We need a stiffener for the inside of a welded steel hull, on a tracked carrier. The hull's side wall is 6 mm thick. Outside it, a stand-off carries the suspension, with its axis 103 mm above the floor's upper face. In the worst case half the laden carrier, 3.3 kN, pushes up on it 92 mm outside the wall, and tries to bend the wall inward and outward.

Your piece stands upright on that axis, square to the wall. It joins the wall, the floor, and a flat bar along the wall's top, which is 40 mm wide with its underside 356 mm above the floor. Weld seams run along the corners of wall and floor, and of wall and bar. Cables pass 79 mm in from the wall, and others, level with the bar, 48 mm in; stay within 75, and within 44 at the top. The inside is dry. We build 200 a year.

The load's moment is 3.3 kN × 92 mm, about 305 N m, and the rib has to spread it to floor and top bar. A flat plate on edge does that with one laser cut and no bend.

I take mild steel, 6 mm thick like the wall, and make it 64 mm deep. Taken by the rib alone, the moment gives 305,000 / (6 × 64² / 6) = 74 MPa, well under the 235 MPa yield.

The full depth runs from the floor to 150 mm, past the stand-off at 103. From there the edge tapers to 36 mm at the top, because the moment fades toward the bar. That leaves 4 mm of the 40 mm bar free for the weld.

Both corners on the wall side are cut off by 8 mm, so that the rib clears the seams there. It is powder-coated with the hull.

The part in OpenSCAD (millimetres):

```openscad
// Side rib, drawn lying flat: x runs inward from the wall, y up from the floor's upper face.

$fn = 96;

GROUND = 140;
HULL_TOP = 508;
PAN_T = 4;
SIDE_T = 6;
FLOOR_Z = GROUND + PAN_T;
RIM_W = 40;
RIM_T = 8;
RIB_W = 64;
SNIPE = 8;

h = HULL_TOP - RIM_T - FLOOR_Z;

linear_extrude(SIDE_T)
    polygon([
        [0, SNIPE],
        [SNIPE, 0],
        [RIB_W, 0],
        [RIB_W, 150],
        [RIM_W - 4, h],
        [SNIPE, h],
        [0, h - SNIPE]
    ]);
```
